Four of these clamp a rod lock to the front of an air cylinder, and the customer's machine is then bolted to them. They stand on a 46.5 mm square. Heights count from the cylinder's front face.

Below that face, each finds a female M8 thread from 5 to 17.5 mm deep. Above it, an 8.4 mm hole leads through the aluminium housing to a bearing seat at 65.5 mm. From there a 13.5 mm hole runs up to the lock's front face at 90 mm.

The customer's M8 screw comes in on the same axis and reaches 16 mm below the front face. The machine must rest on that face and not on our screw.

A hexagon key tightens it from the front to 20 N·m, which gives about 20 / (0.2 x 0.008) = 12,500 N. Air at 12 bar adds up to 2,356 / 4 = 589 N.

We need 24,000 a year, for dusty indoor plants at -10 to 60 °C.

One axis has to serve two M8 joints, so the screw gets a long head with a female M8 thread in it. The head is 13 mm across and 24 mm long, and ends 0.5 mm below the front face.

Turning it from 13 mm bar would cut away more than half the metal. At 24,000 a year I have it cold headed in 23MnB4, with the male thread rolled and the female one tapped, then quenched and tempered to class 8.8 and zinc plated. The shank is 7.2 mm, the size from which M8 is rolled.

Below the head it is 81 mm long, so it engages 10.5 mm of the cylinder's thread. Tightening and air put at most (12,500 + 589) / 32.8 mm² = 399 MPa of tension in the thread's core. Class 8.8 yields at 640 MPa.

The 8 mm key socket is 4.5 mm deep and lets an M8 screw pass. The thread therefore starts 5 mm below the front face, and the customer's screw engages 11 mm of its 16. Under the hollow, 4.5 mm of solid head remains: 13,089 / (π x 7.2 x 4.5) = 129 MPa in shear.

The model, in build123d:

```python
"""Lock screw.

z = 0 is the underside of the head, 65.5 mm above the cylinder's front face; z runs toward the lock's front face.
"""

from build123d import *

MOUNT_THREAD = 8
MOUNT_DEPTH = 17
EDGE = 0.3
COVER_L = 31
SCREW_SEAT = 6.5
HEAD_D, HEAD_L, SHANK_D = 13, COVER_L - SCREW_SEAT - 0.5, 7.2
KEY_AF, KEY_L, MOUNT_CORE, MOUNT_CORE_L = 8, 4.5, 6.8, 19.5
LOCK_SCREW = (81, 18)


def stub(d, root, end, bevel=0.5):
    """Profile of the head or the male thread, from its chamfered end to its root."""
    return [(d - 2 * bevel, end), (d, end - bevel if end > root else end + bevel), (d, root)]


SCREW_HEAD = [*stub(HEAD_D, 0, HEAD_L, EDGE), (MOUNT_THREAD, 0), (SHANK_D, -0.8)]


def section(profile):
    """The face inside a closed profile, to revolve about z."""
    with BuildSketch(Plane.XZ) as face:
        with BuildLine():
            Polyline([(d / 2, z) for d, z in profile], close=True)
        make_face()
    return face.sketch


def to_axis(profile):
    """The face between a profile and the axis."""
    return section([(0, profile[0][1]), *profile, (0, profile[-1][1])])


def female_screw(length, thread_l):
    """A screw with a hexagon socket and the mounting thread in its head."""
    top, start = Plane.XY.offset(HEAD_L), thread_l - length
    with BuildPart() as screw:
        revolve(to_axis([*SCREW_HEAD, (SHANK_D, start), *stub(MOUNT_THREAD, start, -length)[::-1]]))
        with Locations(top):
            CounterBoreHole(MOUNT_CORE / 2, MOUNT_THREAD / 2, MOUNT_DEPTH, MOUNT_CORE_L)
        with BuildSketch(top):
            RegularPolygon(KEY_AF / 2 + 0.05, 6, major_radius=False)
        extrude(amount=-KEY_L, mode=Mode.SUBTRACT)
    return screw.part


result = female_screw(*LOCK_SCREW)
```
